On a robot's bag gripper, a thin plate hangs down along each side of the bag and keeps it from sliding out when the arm swings. We need the member that carries this plate. It spans the 480 mm between the gripper's two aluminium end walls, with its middle 160 mm from the gripper's centre line. Two aluminium hangers, 12.7 mm thick, hold the plate from it, 150 mm to either side of mid-span. A 50 kg bag at 1 g leans on the plate about 206 mm below the member. The swinging combs' arms come to within 180 mm of the centre line, so stay inside that. Keep it light. 600 a year.

The bag's push of 490 N acts 206 mm below the bar, so the bar is mainly twisted: 101 N m, half of it to each end wall.

A 25.4 mm square bar in 6061-T6 takes that with 50,500 / (0.208 x 25.4³) = 15 MPa. Its flat underside also gives the hangers a straight seat for their welds, which a round bar wouldn't. It reaches 172.7 mm from the centre line, 7 short of the combs.

The bar is sawn to 480 mm and welded between the end walls. It has no holes or threads, so the saw cut is the only operation before welding.

The part in build123d (millimetres):

```python
"""Guide bar, along x with its middle at the origin; the gripper's centre line lies at y = -160."""

from build123d import *

SQUARE_BAR = 25.4
PITCH = {3: 0.5, 4: 0.7, 5: 0.8, 6: 1, 8: 1.25, 10: 1.5, 12: 1.75, 16: 2, 20: 2.5}
FRAME_X = 240
ADD = Mode.ADD
X, Y, Z = Vector(1, 0, 0), Vector(0, 1, 0), Vector(0, 0, 1)
ALONG = {"x": X, "y": Y, "z": Z}
MIDDLE = (0, 0)


def both(size, middle=0):
    return (middle - size, middle + size)


def spot(axis, place, height):
    """A point from its height along an axis and its two other coordinates."""
    u, v = place
    return Vector({"x": (height, u, v), "y": (u, height, v), "z": (u, v, height)}[axis])


def across(axis, height):
    return Plane(spot(axis, MIDDLE, height), Y if axis == "x" else X, -Y if axis == "y" else ALONG[axis])


def facing(point, way, x=None):
    """The place of a piece whose z points along way."""
    way = Vector(way)
    return Plane(Vector(point), x or (X if abs(way.X) < 0.9 else Y).cross(way).cross(way) * -1, way).location


def polygon(corners):
    """Corners are (u, v), or (u, v, radius)."""
    corners = [c for k, c in enumerate(corners) if c[:2] != corners[k - 1][:2]]
    with BuildSketch(mode=Mode.PRIVATE) as sketch:
        turn = sum(a[0] * b[1] - b[0] * a[1] for a, b in zip(corners, [*corners[1:], corners[0]]))
        Polygon(*[c[:2] for c in corners][::1 if turn > 0 else -1], align=None)
        for u, v, radius in (c for c in corners if len(c) == 3 and c[2]):
            fillet(sketch.vertices().sort_by_distance((u, v, 0))[0], radius)
    return sketch.sketch


def rect(us, vs, radius=0):
    return polygon([(us[0], vs[0], radius), (us[1], vs[0], radius), (us[1], vs[1], radius), (us[0], vs[1], radius)])


def slab(axis, sketch, span, mode=ADD, edge=0):
    """Extrudes a sketch along an axis between two heights; edge rounds both rims."""
    solid = extrude(across(axis, min(span)) * sketch, abs(span[1] - span[0]), dir=ALONG[axis], mode=Mode.PRIVATE).solid() if edge else None
    if edge:
        return add(solid.fillet(edge, rims(solid, Axis((0, 0, 0), ALONG[axis]))), mode=mode)
    return extrude(across(axis, min(span)) * sketch, abs(span[1] - span[0]), dir=ALONG[axis], mode=mode)


def ream_drill(d):
    return d - (0.2 if d <= 13 else 0.5)


def drill(*sets):
    for h in sets:
        with Locations(*[facing(p, -h.way) for p in h.points]):
            if h.head:
                CounterBoreHole(h.d / 2, h.head[0] / 2, h.head[1], h.depth)
            elif h.sink:
                CounterSinkHole(h.d / 2, h.sink / 2, h.depth, 90)
            else:
                Hole(h.d / 2, h.depth + h.through)
            if h.kind == "tap" and not h.through:
                Hole((h.d - PITCH[h.d]) / 2, h.depth + 2 * PITCH[h.d])
            if h.kind == "ream" and not h.through:
                Hole(ream_drill(h.d) / 2, h.depth + 1)


def rims(part, axis):
    """The edges round both ends of an extruded part."""
    levels = part.edges().group_by(axis)
    return levels[0] + levels[-1]


def square_bar(half, *sets):
    with BuildPart() as part:
        slab("x", rect(both(SQUARE_BAR / 2), both(SQUARE_BAR / 2)), both(half))
        drill(*sets)
    return part.part


result = square_bar(FRAME_X)
```
